A thruster's motor needs a fairing on its upstream end, to lead water smoothly round it and cover the turning shaft. Make six a year.

z runs downstream from the thruster's datum.
- Motor base: 41 mm outside, rim at z = -36, with a 36 mm recess behind it. Two pilot holes for 2.9 x 16 mm screws at radius 14, each at 90 degrees to the cable; 11 mm of each screw may enter.
- The bosses round those holes are 9 mm across and end level with the rim.
- Shaft end and collar, 12 mm across, turn on the axis back to z = -44.
- Cable snout, 10.5 mm across, leaves radially at z = -40. The resin well at its root is 11.4 mm wide, out to radius 16.2, back to z = -45.5. Inside the base's recess, from the rim on, it reaches out to the recess's wall.

It must come off without disturbing the cable. Loads are the flow and the odd knock.

The outside is simple and the inside is not: it has to clear a shaft, a resin well and a cable. Printed in PA12 powder, open end up, those pockets cost nothing and six pieces need no tool.

The fairing continues the motor's 41 mm diameter for 6 mm, then rounds off to a blunt tip at z = -68. It is hollow, with a wall of about 4 mm at the rim, which is ample for knocks.

A lip of 35.6 mm enters the base's 36 mm recess and centres the cone, so the screws only hold it. Their heads sit at z = -41, at the bottom of 6.2 mm holes from the front. Five millimetres of plastic lie under each head, which leaves the allowed 11 mm in the base.

The cable's snout gets a notch 0.3 mm clear all round and open to the rim. The cone therefore pulls straight off upstream and leaves cable and resin alone. The lip is cut away at the well and at the base's screw bosses.

CAD program (FreeCAD, mm):

```python
"""Nose cone."""

import FreeCAD as App
import Part
from FreeCAD import Vector

POD_D = 41  # nose, base, propeller hub and tail cone
NOSE_Z = (-68, -36)
CUP_D = 36
NOSE_SCREW_R, NOSE_SCREW_Z = 14, -41
LEAD_Z = -40
LEAD_TURN = 45
WELL_R, WELL_W, WELL_Z, WELL_WALL = (8, 15), 9, -45.5, 1.2  # the resin's room round the joint
SNOUT_BORE = 8.3
SIDES = (1, -1)  # one screw to each side of the cable


def barrel(d, z0, z1):
    """A cylinder on the z axis between two heights."""
    return Part.makeCylinder(d / 2, z1 - z0, Vector(0, 0, z0))


def block(xs, ys, zs):
    """A box between two values on each axis."""
    return Part.makeBox(xs[1] - xs[0], ys[1] - ys[0], zs[1] - zs[0], Vector(xs[0], ys[0], zs[0]))


def turn(angle):
    return App.Placement(Vector(0, 0, 0), App.Rotation(Vector(0, 0, 1), angle))


def put(shape, placement):
    return shape.transformed(placement.toMatrix())


def span(middle, width):
    return middle - width / 2, middle + width / 2


NOSE_SCREWS = [turn(LEAD_TURN + s * 90) * App.Placement(Vector(NOSE_SCREW_R, 0, 0), App.Rotation()) for s in SIDES]
LEAD_WAY = turn(LEAD_TURN) * App.Placement(Vector(0, 0, LEAD_Z), App.Rotation(Vector(0, 1, 0), 90))  # z runs out along the lead
SNOUT_D = SNOUT_BORE + 2 * 1.1

pod, lip = POD_D / 2, CUP_D / 2 - 0.2
tip, rim = NOSE_Z

outside = Part.Arc(Vector(pod, 0, rim - 6), Vector(15.5, 0, tip + 11.5), Vector(1.5, 0, tip)).toShape()
inside = Part.makePolygon([Vector(x, 0, z) for x, z in (
    (1.5, tip), (0, tip), (0, tip + 4), (12, tip + 12), (lip - 1.5, rim - 12), (lip - 1.5, rim + 1.5),
    (lip, rim + 1.5), (lip, rim), (pod, rim), (pod, rim - 6))])
profile = Part.Face(Part.Wire([outside] + inside.Edges))
nose = profile.revolve(Vector(0, 0, 0), Vector(0, 0, 1), 360)

nose = nose.multiFuse([put(barrel(9, rim - 13, rim), screw) for screw in NOSE_SCREWS]).removeSplitter()
for screw in NOSE_SCREWS:
    nose = nose.cut(put(barrel(9.6, rim, rim + 2), screw))
    nose = nose.cut(put(barrel(3.2, NOSE_SCREW_Z, rim), screw))
    nose = nose.cut(put(barrel(6.2, tip, NOSE_SCREW_Z), screw))

nose = nose.cut(put(barrel(SNOUT_D + 0.6, WELL_R[1], pod + 1), LEAD_WAY))
slot = block((WELL_R[1], pod + 1), span(0, SNOUT_D + 0.6), (LEAD_Z, rim + 2))
nose = nose.cut(put(slot, turn(LEAD_TURN)))
for r, z in ((WELL_R[1] + WELL_WALL + 0.3, WELL_Z - 0.5), (pod, rim)):  # room for the well
    room = block((0, r), span(0, WELL_W + 2 * WELL_WALL + 0.6), (z, rim + 2))
    nose = nose.cut(put(room, turn(LEAD_TURN)))

result = nose.removeSplitter()
Part.show(result)
```
